- Props the overhang of a gantry column's cap plate on the side away from the span. Two stand side by side on each column.
- Datum: the corner where the column's outer face meets the underside of the cap. The cap is 20 mm thick and overhangs 145 mm. The column face is 350 wide. A fillet weld along this corner already joins column and cap when the props go on.
- Each prop stands 150 mm from the face's centre line. Column and cap are weldable mild steel.
- Beam bolts pass through the cap 95 mm out from the column. When the carriage starts or stops they load each prop with up to 2 kN, up or down.
- M20 bolt heads sit 215 mm from the centre line and must stay reachable.
- Indoors, in a welding hall.
- The shop's tumbler deburrs plates up to 300 mm long.
- 160 a year.

The load is small and reverses, so the gusset is there to keep the corner stiff. It is laser-cut from 12 mm S235, which welds to both neighbours.

The foot ends 130 mm out from the column. It reaches past the bolts at 95 mm and leaves 15 mm of cap for the weld to run round its end. The back runs 210 mm down the column, less 15 mm for the snipe in the inner corner. At that root, 2,000 N × 95 mm over 12 × 195² / 6 = 76,050 mm³ gives 2.5 MPa.

A square inner corner would land on the fillet weld between column and cap. With 10 mm legs, that weld would hold a plate that lies against the cap 10 mm off the column. So the corner is sniped by 15 mm × 45°, which clears such a fillet by 3.5 mm.

The sloping edge ends in a 20 mm toe and a 24 mm top, because a sharp point would burn away under the weld. At 12 mm thick and 150 mm from the centre line, the plate stays well clear of the bolt heads at 215. Its 210 mm length fits the tumbler, so no edge is ground by hand.

CAD program (FreeCAD, mm):

```python
"""Outer gusset. Origin: the corner of column and cap, at mid-thickness. X runs out under the cap, Y down the column."""

import FreeCAD as App
import Part
from FreeCAD import Vector

GUSSET_T = 12
OUTER_GUSSET = (130, 210, 24, 20)
GUSSET_SNIPE = 15  # clears the fillet weld between column and cap


def gusset(foot, back, top, toe, thick=GUSSET_T, snipe=0):
    corner = [(0, snipe), (snipe, 0)] if snipe else [(0, 0)]
    outline = corner + [(foot, 0), (foot, toe), (top, back), (0, back)]
    points = [Vector(x, y, -thick / 2) for x, y in outline]
    profile = Part.Face(Part.makePolygon(points + points[:1]))
    return profile.extrude(Vector(0, 0, thick))


result = gusset(*OUTER_GUSSET, snipe=GUSSET_SNIPE)
Part.show(result)
```
